The part takes torque out of a small gearbox to a robot's wheel on one end and a sensor disc on the other. Datum: the gearbox's joint plane, plus toward the disc.

Wheel and disc both fit a shaft 5.4 mm across and 3.7 over two flats. The wheel's hub must stop at -10.4 and the 3 mm disc at +14.5. The case bears the shaft from -9.4 to -1.1 and again from 8.0 to 9.4; its bores will be made to your diameters. A loose gear rides on the shaft from -1.0 to 5.1.

Drive comes at 90 rpm from an 11-tooth pinion, module 0.6, 20 degrees, shift +0.25, on an axis 11.4 away, turning at 221 rpm. Its teeth reach from 4.9 to 7.9.

Stall torque is 0.078 N m. The wheel carries 4 N at -29, and is pushed on by hand with up to 80 N. Greased inside, indoors. 40,000 a year.

Shaft and gear are moulded as one piece in acetal, so no joint has to carry the torque and the shaft can run directly in plastic bores.

The ratio asks for 11 x 221 / 90 = 27 teeth, with a shift of -0.25 to suit the centres. They are 2.5 mm wide, from 5.2 to 7.7, and carry 78 / 8.1 = 9.6 N at stall.

The mould parts at the top of the gear, so the round shaft thickens toward that plane from both ends by 0.6 degrees a side. Shoulders at -10.4 and +14.5 stop the wheel and the disc, and the flats run on to ±18. A 1.5 mm hole, cored from both ends, evens out the wall.

Pushing on the wheel drives the shaft toward the cover. A 7.4 mm collar, ending 0.1 mm short of the cover's floor, takes that push: 80 N on about 17 mm² is 4.7 MPa. In use, 4 N at 18.6 mm from the wheel's shoulder bends the flatted section with about 7 MPa.

CAD program (FreeCAD, mm):

```python
"""Output shaft."""

import math
import FreeCAD as App
import Part
from FreeCAD import Vector

DRAFT = 0.6
SLOPE = math.tan(math.radians(DRAFT))
BOTH = (1, -1)
CASE_HALF = 9.4
CASE_WALL = 1.4
CASE_FLOOR = CASE_HALF - CASE_WALL
SHAFT_D = 5.4
SHAFT_FLATS = 3.7
SHAFT_HALF = 18
WHEEL_SHOULDER, DISC_SHOULDER = 10.4, 14.5  # a light fork's 4.5 leg goes between the disc and the gearbox
SHAFT_CORE_D, SHAFT_CORE_WAIST = 1.5, 0  # cored from both ends for an even wall
END_PLAY = 0.1
LEAD_IN = 0.3
PRESSURE_ANGLE = 20
BACKLASH = 0.07
OUTPUT_TEETH = 27
TOOTH_FORMS = {OUTPUT_TEETH: (0.6, -0.25, 1.1, 0.75)}
OUTPUT_Z, OUTPUT_TOP, THRUST_COLLAR = 5.2, 7.7, 7.4


def polar(r, degrees):
    return Vector(r * math.cos(math.radians(degrees)), r * math.sin(math.radians(degrees)), 0)


def shaft_end(half_width, shoulder, side):
    """The drafted side of a shaft end as (y, z), from its shoulder to its chamfered tip."""
    tip = half_width - (SHAFT_HALF - shoulder) * SLOPE
    return [(half_width, side * shoulder),
            (tip + LEAD_IN * SLOPE, side * (SHAFT_HALF - LEAD_IN)),
            (tip - LEAD_IN, side * SHAFT_HALF)]


def cored(diameter, small_end, large_end):
    """A drafted round along z, with that diameter at its small end."""
    length = abs(large_end - small_end)
    direction = Vector(0, 0, 1 if large_end > small_end else -1)
    return Part.makeCone(diameter / 2, diameter / 2 + length * SLOPE, length, Vector(0, 0, small_end), direction)


def spur(teeth):
    """An involute outline with round roots and a tooth on +x."""
    module, shift, addendum, depth = TOOTH_FORMS[teeth]
    alpha, pitch = math.radians(PRESSURE_ANGLE), module * teeth / 2
    base, tip, foot = pitch * math.cos(alpha), pitch + module * (shift + addendum), pitch + module * (shift - depth)
    thickness = module * (math.pi / 2 + 2 * shift * math.tan(alpha)) - BACKLASH

    def half_angle(r):
        roll = math.acos(min(1, base / r))
        return math.degrees(thickness / (2 * pitch) + math.tan(alpha) - alpha - math.tan(roll) + roll)

    radii = (tip, (base + tip) / 2, base, foot)
    # the root arc is tangent to the radial feet of both teeth
    gap = math.radians(180 / teeth - half_angle(foot))
    root = foot * (1 - math.sin(gap)) / math.cos(gap)
    edges = []
    for k in range(teeth):
        turn = 360 * k / teeth
        tip_1, mid_1, base_1, foot_1 = [polar(r, turn - half_angle(r)) for r in radii]
        tip_2, mid_2, base_2, foot_2 = [polar(r, turn + half_angle(r)) for r in radii]
        next_foot = polar(foot, turn + 360 / teeth - half_angle(foot))
        edges += [Part.LineSegment(foot_1, base_1).toShape(),
                  Part.Arc(base_1, mid_1, tip_1).toShape(),
                  Part.LineSegment(tip_1, tip_2).toShape(),
                  Part.Arc(tip_2, mid_2, base_2).toShape(),
                  Part.LineSegment(base_2, foot_2).toShape(),
                  Part.Arc(foot_2, polar(root, turn + 180 / teeth), next_foot).toShape()]
    return Part.Face(Part.Wire(edges))


# the round shaft, drafted from the gear to both ends
radius = SHAFT_D / 2
profile = [(0, -SHAFT_HALF)]
profile += reversed(shaft_end(radius, WHEEL_SHOULDER, -1))
profile += [(radius + (OUTPUT_TOP + WHEEL_SHOULDER) * SLOPE, OUTPUT_TOP),
            (radius + (DISC_SHOULDER - OUTPUT_TOP) * SLOPE, OUTPUT_TOP)]
profile += shaft_end(radius, DISC_SHOULDER, 1)
profile += [(0, SHAFT_HALF), (0, -SHAFT_HALF)]
shaft = Part.Face(Part.makePolygon([Vector(0, y, z) for y, z in profile]))
shaft = shaft.revolve(Vector(0, 0, 0), Vector(0, 0, 1), 360)

# two flats that face along y at each end
side = list(reversed(shaft_end(SHAFT_FLATS / 2, WHEEL_SHOULDER, -1)))
side += [(SHAFT_D, -WHEEL_SHOULDER), (SHAFT_D, DISC_SHOULDER)]
side += shaft_end(SHAFT_FLATS / 2, DISC_SHOULDER, 1)
outline = side + [(-y, z) for y, z in reversed(side)] + side[:1]
flats = Part.Face(Part.makePolygon([Vector(-SHAFT_D, y, z) for y, z in outline]))
shaft = shaft.common(flats.extrude(Vector(2 * SHAFT_D, 0, 0)))

gear = spur(OUTPUT_TEETH).extrude(Vector(0, 0, OUTPUT_TOP - OUTPUT_Z))
gear.translate(Vector(0, 0, OUTPUT_Z))
collar = Part.makeCylinder(THRUST_COLLAR / 2, CASE_FLOOR - END_PLAY - OUTPUT_TOP, Vector(0, 0, OUTPUT_TOP))
shaft = shaft.multiFuse([gear, collar])
for s in BOTH:
    shaft = shaft.cut(cored(SHAFT_CORE_D, SHAFT_CORE_WAIST, s * SHAFT_HALF))

result = shaft
Part.show(result)
```
